- Lies between the wearer's belly and the fabric front pad of an exoskeleton's waist harness, and spreads the pull of the belts.
- Front pad outline, as corners (X, Y, radius), X across and Y up: (±74, -72, 35), (0, -98, 110), (±74, 92, 42). Its inner face is flat and free of fittings.
- Load: with both hip drives at their peak, the pelvis presses on the pad with up to 540 N.
- The wearer also sits in it, so the lower edge must not dig into the thighs.
- Worn over clothes, for hours at a time.
- 60 a year.

Comfort here is a matter of area. The cushion covers nearly the whole front pad, about 21,900 mm², so the brief's 540 N comes to roughly 25 kPa. At the height where the pad has to sit, the hips' full peak would make it 2,200 N, or 100 kPa, so their torque must be limited.

It is cut from 8 mm foam sheet and glued to the pad. A flat shape is enough, since foam and pad both give with the body.

The outline follows the pad's but stays inside it: about 6 mm at the sides and along the bottom, 4 mm at the top. The foam's edge is therefore backed all round and doesn't curl over the rim. It does touch the clothes, as the whole inner face does, so the foam is faced with fabric on that side; the model still has only the foam, without this facing.

The bottom tapers to a blunt point with a 105 mm radius. Whether that leaves room for the thighs when the wearer sits depends on the pad's height. A level thigh reaches about 64 mm above the hip axis, or 91 mm if it is the thickest that the thigh cuffs take, 570 mm round. The foam runs down to Y = -86, so with Y = 0 only 39 mm above that axis its lower 110 to 140 mm would dig into the lap. The front pad's designer is therefore asked to set the pad 152 mm higher, with Y = 0 at 191 mm. Pad and cushion keep their outlines: the pad then ends 99 mm above the axis and the foam 105 mm, 8 and 14 mm clear of the thickest thigh. Both belts stay at Y = -53 and Y = 45 on the pad, so they go up with it, to 138 and 236 mm above the axis. The corset's designer is asked for sides that reach 260 mm, since the belts are sewn to them.

The height costs leverage. The hips' peak, 200 N m together, presses the wearer against the pad when it bends her forward. She is then held between this pad and the back pad, whose middle lies 282 mm above the hip axis and whose top edge lies at 382 mm. The shoulder straps, at 408 mm, can only pull her back; the brief's 540 N counts on them, with a lever of 369 mm. Between the pads' middles the lever is 243 mm for a pad at 39 mm, which makes 820 N; at 191 mm it is 91 mm and 2,200 N, and still 1,050 N if she bears on the back pad's top edge alone. No pad above the thighs stays within 540 N at that torque: even with its middle at 99 mm it would bear 1,090 N. The lead engineer is therefore asked to have the controller hold both hips together to 49 N m whenever they press the wearer against the pad, which keeps it to 540 N. That covers the 40 N m or so that a step asks of one hip, but not the 88 N m of a leg held out level. The upper corners have a 38 mm radius.

CAD program (CadQuery, mm):

```python
"""Front cushion. Y = 0 must lie 191 mm above the hip axis, to keep the point clear of the thighs when the wearer sits."""

import cadquery as cq

shape = cq.Workplane("XY").polyline([(-68, -68), (0, -92), (68, -68), (68, 88), (-68, 88)]).close()
t = 8

result = (
    shape.extrude(t)
    .edges("|Z and (not <Y) and (not >Y)").fillet(30)
    .edges("|Z and <Y").fillet(105)
    .edges("|Z and >Y").fillet(38)
)
```
